Design the right arm of a toy robot that covers its eyes with its hands. Datum: the point on the shoulder axis 76 mm from the robot's middle. A hub takes the arm inboard of it: a hexagon socket 19.2 mm across flats at the mouth, narrowing by 0.6 degrees a side, 18.6 mm deep, with one corner facing back and 15 degrees down when the arm is low. A 2.9 mm screw comes in through that corner, 10 mm inboard, and its point reaches to 6 mm from the axis. The body's end wall stands 0.3 mm inboard of the datum.

With the arm low, the palm's centre lies 34 mm inboard, 79 mm forward and 16 mm below the axis; from there the arm swings up 42 degrees to the face. Keep everything within 115 mm of the axis. The arm should be light, because a small motor lifts it. Children pull it: allow 70 N sideways at a fingertip. Soft shapes, no joints to pick at. 40,000 a year.

Light, rounded and without a seam joint points to one hollow piece, so I blow-mould dome, limb and hand together in PP with a 2.3 mm wall. PP bends before it breaks.

The limb is 18.6 mm thick near the shoulder. A 70 N sideways pull at a fingertip, about 90 mm further out, gives 70 × 90 / 430 mm³ = 15 MPa, about half of what PP yields at. Blown walls vary, so this needs a test.

A hexagon peg, 19 mm across flats and 15.5 mm long, turns the arm with the hub. Its taper follows the socket, and a 3.2 mm hole drilled through its rear corner takes the screw's point against pulling out. A 41 mm dome covers the socket.

The mould opens across the arm. A facet runs from the dome's widest line into the limb, because the hollow under the dome would otherwise lock it in. The wrist has a 4 mm blend. The blowing neck is a 7 mm stub behind the dome, out of view from the front; from behind it shows.

CAD program (CadQuery, mm):

```python
"""Right arm. The origin is the datum; -x points outboard, y back and 15 degrees down, and z, along which the mould opens, up and 15 degrees back."""

import math
import cadquery as cq

DRAFT = 0.6
CLEAR = 3.2
WHEEL_R = 38
LEAN = 23
SHOULDER = 87  # from the wheel axis up the body, which leans back by LEAN
DOME_X, DOME_R, DOME_EDGE, ARM_TILT = 76, 20.7, 2.5, 15
ARM_ROWS = [(10, -3.5, -2.5, 9.2), (10.2, -13.5, -9, 9.3), (10, -24.5, -14.5, 9.3), (7, -37, -17.5, 9.3), (2, -49.5, -19, 9.1), (-4, -61, -19, 8.8),
            (-12, -70.5, -18.5, 8.3), (-21, -76.5, -18, 7)]  # x, y, z along the product's axes, radius
ARM_WALL, PEG_AF, PEG_LONG, PEG_EDGE, PEG_ROOT, ARM_SCREW_X = 2.3, 19, 15.5, 3, 1, 66
BLOW_D, BLOW_X = 7, 4.2  # the trimmed stub that it is blown through, behind the dome
HAND_AT, HAND_PITCH, HAND_ROLL = (42.2, -45.2, 102.1), 51, 7
PALM, WRIST_BLEND, KNUCKLE_BLEND = (27.5, 22, 11.8), 4, 1.5
FINGERS = [(23.5, -19.5, -45, 7.7, 6.8), (-2.8, -32.7, -103, 8.1, 7.4), (-23.7, -22.2, -137, 8.1, 7), (-34, -2.2, -169, 7.1, 8)]  # tip x, y, heading, radius at tip and root
BODY = cq.Location((0, 0, WHEEL_R), (1, 0, 0), -LEAN)
AXIS = BODY * cq.Location((0, 0, SHOULDER), (1, 0, 0), LEAN - ARM_TILT)
HAND = cq.Location(HAND_AT, (1, 0, 0), -HAND_PITCH) * cq.Location((0, 0, 0), (0, 1, 0), -HAND_ROLL)
ARM = AXIS * cq.Location((DOME_X, 0, 0))


def tan(degrees):
    return math.tan(math.radians(degrees))


def joint(body, *parts):
    """The edges along which the parts meet in the body that they make."""
    old = cq.Compound.makeCompound([e for part in parts for e in part.edges().vals()])
    return body.edges().filter(lambda e: old.distance(cq.Vertex.makeVertex(*e.positionAt(0.5).toTuple())) > 0.01)


def capsule(tip_r, root_r, long):
    """A round-ended finger that points along +x, its tip's centre at the origin."""
    taper = math.asin((root_r - tip_r) / long)
    s, c = math.sin(taper), math.cos(taper)
    tip_mid, root_mid = (math.pi / 2 - taper) / 2, (3 * math.pi / 2 - taper) / 2
    return (
        cq.Workplane("XZ")
        .moveTo(tip_r, 0)
        .threePointArc((tip_r * math.cos(tip_mid), tip_r * math.sin(tip_mid)), (tip_r * s, tip_r * c))
        .lineTo(root_r * s - long, root_r * c)
        .threePointArc((root_r * math.cos(root_mid) - long, root_r * math.sin(root_mid)), (-long - root_r, 0))
        .close()
        .revolve(360, (0, 0, 0), (1, 0, 0))
    )


def hand_skin(w):
    a, b, c = (size - w for size in PALM)
    ball = cq.Workplane("XY").sphere(1).rotate((0, 0, 0), (0, 0, 1), 90)
    skin = cq.Workplane(obj=ball.val().transformGeometry(cq.Matrix([[a, 0, 0, 0], [0, b, 0, 0], [0, 0, c, 0]])))
    for x, y, heading, tip_r, root_r in FINGERS:
        skin = skin.union(capsule(tip_r - w, root_r - w, 19).rotate((0, 0, 0), (0, 0, 1), heading).translate((x, y, 0)))
    palm = max(skin.faces().vals(), key=lambda f: f.Area())
    finger_edges = skin.faces("%CONE").edges().vals()
    knuckles = [e for e in palm.Edges() if any(e.isSame(f) for f in finger_edges)]
    return skin.newObject(knuckles).fillet(KNUCKLE_BLEND + w)


def limb(w):
    path = cq.Edge.makeSpline([cq.Vector(*r[:3]) for r in ARM_ROWS], parameters=list(range(len(ARM_ROWS))))
    sections = []
    for i, (*at, r) in enumerate(ARM_ROWS):
        way = path.tangentAt(i, mode="parameter")
        plane = cq.Plane(tuple(at), way.cross(way.cross(cq.Vector(0, 0, 1))), way)
        sections.append(cq.Workplane(plane).circle(r - w).val())
    return cq.Workplane(obj=cq.Solid.makeLoft(sections)).rotate((0, 0, 0), (1, 0, 0), ARM_TILT)


def peg(w, long):
    """A rounded hexagon, PEG_AF across at the dome, that tapers along -x."""
    sections = []
    for x in (5, -long):
        r = (PEG_AF / 2 - w + x * tan(DRAFT)) / math.cos(math.pi / 6)
        corners = [(r * math.cos(i * math.pi / 3), r * math.sin(i * math.pi / 3)) for i in range(6)]
        section = cq.Sketch().polygon(corners + corners[:1]).vertices().fillet(PEG_EDGE + 1 - w + (x - 5) * tan(DRAFT))
        sections.append(section.moved(cq.Location((0, 0, x))))
    return cq.Workplane("YZ").placeSketch(*sections).loft()


def shoulder_dome(w):
    """Its base is a shallow cone, for draft."""
    plug = peg(w, PEG_LONG - w).faces("<X").edges().fillet(PEG_EDGE - w)
    profile = (
        cq.Sketch()
        .circle(DOME_R - w)
        .polygon([(w - 0.3, 0), (30, 0), (30, 30), (w - 0.3 + 30 * tan(1.5), 30), (w - 0.3, 0)], mode="i")
        .vertices(">Y")
        .fillet(DOME_EDGE - w / 2)
    )
    dome = cq.Workplane("XY").placeSketch(profile).revolve(360, (0, 0, 0), (1, 0, 0))
    return joint(dome.union(plug), dome, plug).fillet(PEG_ROOT + w)


def armpit(w):
    """The facet that runs down from the dome's widest line into the limb, so that the arm leaves its mould."""
    (x, y0, z0, r), (_, y1, z1, _) = ARM_ROWS[1:3]
    outline = (
        cq.Sketch()
        .circle(DOME_R + 0.1 - w)
        .push([(x - 0.3, -19)])
        .rect(2 * (r + 0.1 - w), 30, mode="i")
        .reset()
        .vertices("<Y")
        .fillet(DOME_EDGE - w / 2)
    )
    above = (
        cq.Workplane(cq.Plane((0, y0, z0), (1, 0, 0), (0, z1 - z0, y0 - y1)))
        .rect(100, 100)
        .extrude(100)
        .rotate((0, 0, 0), (1, 0, 0), ARM_TILT)
    )
    return cq.Workplane("XY", origin=(0, 0, -1)).placeSketch(outline).extrude(-30).intersect(above)


def arm_skin(w=0):
    hand = cq.Workplane(obj=hand_skin(w).val().moved(ARM.inverse * HAND))
    arm = limb(w)
    stub = cq.Workplane("XZ", origin=(BLOW_X, DOME_R - 6, 0)).circle(BLOW_D / 2 - w).extrude(-6 - w)
    return (
        joint(hand.union(arm), hand, arm)
        .fillet(WRIST_BLEND + w)
        .union(shoulder_dome(w))
        .union(armpit(w))
        .union(stub)
    )


def make_left_arm():
    """Dome, limb and hand are one hollow moulding; the hole in its peg takes the point of the locking screw"""
    screw_hole = cq.Workplane("XZ", origin=(ARM_SCREW_X - DOME_X, 0, 0)).circle(CLEAR / 2).extrude(-PEG_AF)
    return arm_skin().cut(arm_skin(ARM_WALL)).cut(screw_hole)


result = make_left_arm().mirror("YZ")
```
